Background: the last shell of an armoured-cable gland. Tightening it shortens a rubber sleeve, which closes on the cable's outer sheath. All positions are from the rear end of the shell it screws onto.

- That shell has an external M43 x 1.5 thread from 10.0 mm ahead up to the datum, last 1 mm chamfered. In front of the thread a 45° face rises from 43 mm across, at 11.5 mm ahead, to a 45.5 mm barrel.
- Thrust ring, 42.9 mm outside and 37.5 mm inside, slit so that it curls past the nut's thread: its flat back lies 10.4 mm behind the datum when open. The nut pushes it forward 4.25 mm while turning round it, then stops on the 45° face.
- Rubber sleeve in front of the ring, 42.9 mm across.
- Two liner flanges behind the ring, each 40.5 x 0.8 mm, must stay captive.
- Outer sheath up to 37 mm.
- 50 Nm by 46 mm spanner, about 6 kN of thrust.
- At most 55 mm across; salt air.
- Quantity 5,000 a year.

I turn the nut from hollow brass bar in two chuckings, mill 46 mm flats over the first 8 mm and nickel plate it. Corners and barrel turned to 50 mm stay inside the limit. A spanner thicker than 8 mm overhangs forward, over the other shell's 45.5 mm barrel.

The thread occupies 2 to 7.5 mm from the mouth. The plain first 2 mm passes over the mating thread's run-out, so the nut can travel until its 44 mm mouth meets the 45° face. About 3.2 turns engage when open and 3.7 when shut. The plain mouth is bored to 43.2 mm: at 43 mm, the same as the thread crests and the land it passes over, it would have no clearance.

Behind the thread a 43.1 mm bore houses sleeve and thrust ring with 0.2 mm of play. The wall there is 3.45 mm, a section of 505 mm², so 6 kN gives 12 MPa on average. That is the lengthwise pull alone. Round a 37 mm cable the trapped rubber fills 384 mm² and presses outward at up to 6,000 / 384 = 15.6 MPa, which puts 15.6 x 43.1 / (2 x 3.45) = 97 MPa round the wall, and brass bar of this size can yield at about 140 MPa. A 45.5 mm barrel, level with the other shell's, would leave a 1.2 mm wall at 280 MPa, twice that yield. So the barrel behind the 8 mm of flats is 50 mm across and left round; flats along it would thin the wall to 1.45 mm.

At 18.2 mm the bore steps to 40.7. This step pushes the thrust ring on a band 1.1 mm wide. The recess behind it is 1.8 mm deep and takes both flanges, 1.6 mm together. A 1.5 mm lip, bored 37.5, keeps them in and lets the cable through.

The model, in build123d:

```python
"""Rear nut. z = 0 is its mouth, 7.8 mm ahead of the brief's datum when open; z runs to the rear."""

from math import radians, tan
from build123d import *

BODY_THREAD = 43  # M43 x 1.5 between the shells
RELIEF_D = 43.1  # room behind each inside thread
EDGE = 0.3
PLAY = 0.2  # off the diameter of what slides inside
SEAT_ANGLE = 55  # from the square; only the default in rise(), which this nut does not use
FLATS, CORNERS, HEX_L, HEX_ANGLE = 46, 50, 8, 30
BARREL_D = CORNERS  # left round behind the flats: its wall holds the trapped rubber's pressure
NUT_L = 21.5
MOUTH_CHAMFER = 0.5
MOUTH_D, MOUTH_L = BODY_THREAD + PLAY, 2  # plain mouth: clears the mating thread's crests and land
NUT_THREAD_L, SEAL_ROOM_END, LIP_Z = 7.5, 18.2, 20
REAR_BORE = 37.5
FLANGE_D = 40.5


def rise(small, large, angle=SEAT_ANGLE):
    """Length along the axis of a sloping face between two diameters."""
    return (large - small) / 2 * tan(radians(angle))


def hexagon_band(flats, corners, start, end, angle):
    """The band that carries the flats: chamfered in front, square behind."""
    return [(flats - EDGE, start), (corners, start + rise(flats - EDGE, corners, angle)), (corners, end)]


HEXAGON = hexagon_band(FLATS, CORNERS, 0, HEX_L, HEX_ANGLE)
NUT_OUTSIDE = [*HEXAGON, (BARREL_D, NUT_L - EDGE), (BARREL_D - 2 * EDGE, NUT_L)]
NUT_INSIDE = [(BODY_THREAD + 2 * MOUTH_CHAMFER, 0), (MOUTH_D, MOUTH_CHAMFER - PLAY / 2), (MOUTH_D, MOUTH_L),
              (BODY_THREAD, MOUTH_L), (BODY_THREAD, NUT_THREAD_L), (RELIEF_D, NUT_THREAD_L),
              (RELIEF_D, SEAL_ROOM_END), (FLANGE_D + PLAY, SEAL_ROOM_END), (FLANGE_D + PLAY, LIP_Z),
              (REAR_BORE, LIP_Z), (REAR_BORE, NUT_L - EDGE), (REAR_BORE + 2 * EDGE, NUT_L)]
outside = NUT_OUTSIDE
inside = NUT_INSIDE
flats = FLATS

with BuildPart() as piece:
    with BuildSketch(Plane.XZ):
        Polygon(*[(d / 2, z) for d, z in outside + inside[::-1]], align=None)
    revolve(axis=Axis.Z)
    if flats:
        with BuildSketch():
            Circle(CORNERS)  # what lies outside the hexagon is milled away, over the flats' length only
            RegularPolygon(flats / 2, 6, major_radius=False, mode=Mode.SUBTRACT)
        extrude(amount=HEX_L, mode=Mode.SUBTRACT)

result = piece.part
```
